In a robot's lift axis, a toothed belt turns the nut of a ball screw. This part puts the belt's drive on the nut. Distances are from the nut's end face, positive away from the nut.

- Belt: T5, 10 mm wide, centred at +2 mm. The motor's flanged pulley has 20 teeth; the nut must turn at two thirds of the motor's speed.
- Nut: 39.46 mm outside, with four M4 threads, 8 mm deep, on a 31 mm circle.
- A 20 mm shaft slides through the middle.
- The nut's bearing ring stands at −8 mm; its screw heads reach −4 mm, outside a 24.5 mm radius.
- A fixed deck lies at +13.5 mm.
- Peak torque is 1.44 N m and speed up to 3,650 rpm, reversing all day without lost motion.
- One per robot, 1,000 a year.

Two thirds of the motor's speed from 20 teeth means 30 teeth here, 46.9 mm over the tips. The belt's centre lies only 2 mm beyond the nut's face, so the rear of a simple pulley would run into the nut. I let the teeth reach back over it: they run from −4 to +8.5 mm, and a 39.5 mm bore fits round the nut's end and centres the pulley. Under the grooves 2.4 mm of wall remains, enough for a belt force of 1.44 / 0.0239 = 60 N.

Four 4.5 mm holes take screws into the nut. Their heads end 1 mm short of the deck. The 21 mm bore clears the shaft by 0.5 mm all round.

The grooves are of the zero-backlash form, so reversing costs no motion. There are no flanges, since the motor pulley guides the belt and a plain rim lets it slip on from the side. The pulley is sawn from toothed 6061 bar, then turned and drilled. Aluminium keeps its inertia low.

The part in CadQuery (millimetres):

```python
"""Screw pulley. Its teeth reach back over the end of the nut."""

import math
import cadquery as cq

LEAD_IN = 0.5
CLEAR = {3: 3.4, 4: 4.5, 5: 5.5, 6: 6.6, 8: 9}
NUT_D = 39.5
SCREW_NUT_Z = (300.5, 345.5)
SCREW_PCD = 31
T5 = {"pitch": 5, "land": 0.42, "root": 2.65, "tip": 1.8, "height": 1.2}
LIFT_BELT = {"form": T5, "width": 10, "big": 30, "z": 298.5}
TIP_PLAY = 0.1  # under a tooth; all pulleys have zero-backlash grooves, with no play at the flanks


def pitch_radius(belt, teeth):
    return teeth * belt["form"]["pitch"] / (2 * math.pi)


def tip_radius(belt, teeth):
    return pitch_radius(belt, teeth) - belt["form"]["land"]


def grooves(belt, teeth, z, length):
    """The spaces between a pulley's teeth, with one on the x axis."""
    form, r = belt["form"], tip_radius(belt, teeth)
    mouth, depth = form["root"] / 2, form["height"] + TIP_PLAY
    flare = (form["root"] - form["tip"]) / 2 / form["height"]
    floor = mouth - flare * depth
    groove = (
        cq.Workplane("XY")
        .polyline([(0.1, mouth + flare / 10), (-depth, floor), (-depth, -floor), (0.1, -mouth - flare / 10)])
        .close()
        .extrude(length)
        .val()
    )
    return (
        cq.Workplane("XY", origin=(0, 0, z))
        .polarArray(r, 0, 360, teeth)
        .eachpoint(lambda loc: groove.moved(loc), useLocalCoordinates=True)
    )


def nut_pulley_span(belt, face):
    """Where the teeth begin and end, measured from the nut's face."""
    middle = abs(belt["z"] - face)
    return middle - belt["width"] / 2 - 1, middle + belt["width"] / 2 + 1.5


PULLEY_BORE = 21
SCREW_PULLEY_Z = nut_pulley_span(LIFT_BELT, SCREW_NUT_Z[0])

start, end = SCREW_PULLEY_Z
pulley = (
    cq.Workplane("XY", origin=(0, 0, start))
    .circle(tip_radius(LIFT_BELT, LIFT_BELT["big"]))
    .extrude(end - start)
    # seat for the end of the nut, with a lead-in
    .faces("<Z").workplane(origin=(0, 0, 0))
    .circle(NUT_D / 2)
    .cutBlind(start)
    .faces("<Z").edges(cq.selectors.RadiusNthSelector(0))
    .chamfer(LEAD_IN)
    # bore and screw holes
    .faces(">Z").workplane(origin=(0, 0, 0))
    .hole(PULLEY_BORE)
    .faces(">Z").workplane(origin=(0, 0, 0))
    .polarArray(SCREW_PCD / 2, 45, 360, 4)
    .hole(CLEAR[4])
    .cut(grooves(LIFT_BELT, LIFT_BELT["big"], start, end - start))
)

result = pulley
```
